Needed: a stop that ends the rocking of a robot's rear axle at 3°, one for each side, 100 a year.

- The axle is a flat-bottomed aluminium beam, 55 mm wide, that rocks about a pin. Its underside is 27.5 mm below the pin's axis.
- The stop stands on a floor plate 42.5 mm below that axis, centred 85 mm to the side, over a hole for an M6 screw.
- At 4.1° a drive plate on the beam's end would strike the floor plate. At 3° this plate's inner face swings in to 98 mm from the pin's axis.
- The stop takes 1.1 kN, often as a knock, and must not mark the beam.
- An M6 button head is 10.5 mm across and 3.3 mm high.

Only 1.1° lies between the wanted stop and a metal-to-metal strike, so a soft rubber block would give too much. Acetal is hard enough to hold the angle and still spares the aluminium. Turned from bar, it needs no mould at 100 a year.

At 3° the beam's underside is 10.5 mm above the floor plate, 85 mm out. That sets the height to the tip of a shallow cone. The top slopes at the same 3°, so the tilted beam lies along a line and not on an edge.

The diameter is 24 mm, which ends 97 mm from the pin's axis, 1 mm clear of the drive plate. A recess 11.5 mm wide sinks the screw head about 1.4 mm below the rim, with 5.5 mm of acetal under it. The tilted beam bears only on the cone's outer side, along the 6.25 mm between recess and rim. Under 1.1 kN the acetal flattens there to a strip about 7 mm wide: 1.1 kN over 44 mm² is 25 MPa, with some 32 MPa along the middle, about half of acetal's yield stress of roughly 65 MPa. The strip's ends, at recess and rim, will see more and should be tested with repeated knocks.

The model, in CadQuery:

```python
"""Rocker buffer."""

import math
import cadquery as cq

CLEAR = {3: 3.4, 4: 4.5, 5: 5.5, 6: 6.6, 8: 9}
ROCK = 3
BUFFER_D = 24
BUFFER_RECESS = 11.5
BUFFER_FLOOR = 5.5
BUFFER_H = 10.5  # to the tip of its shallow cone, on which the rocked beam lies along a line


def turned(outline):
    """A piece turned about z, from the (diameter, z) corners of its half section."""
    return (
        cq.Workplane("XZ")
        .polyline([(d / 2, z) for d, z in outline])
        .close()
        .revolve(360, (0, 0), (0, 1))
    )


BUFFER_TOP = [(d, BUFFER_H - d / 2 * math.tan(math.radians(ROCK))) for d in (BUFFER_RECESS, BUFFER_D)]

buffer = turned([(CLEAR[6], 0), (CLEAR[6], BUFFER_FLOOR), (BUFFER_RECESS, BUFFER_FLOOR), *BUFFER_TOP, (BUFFER_D, 0)])

result = buffer
```
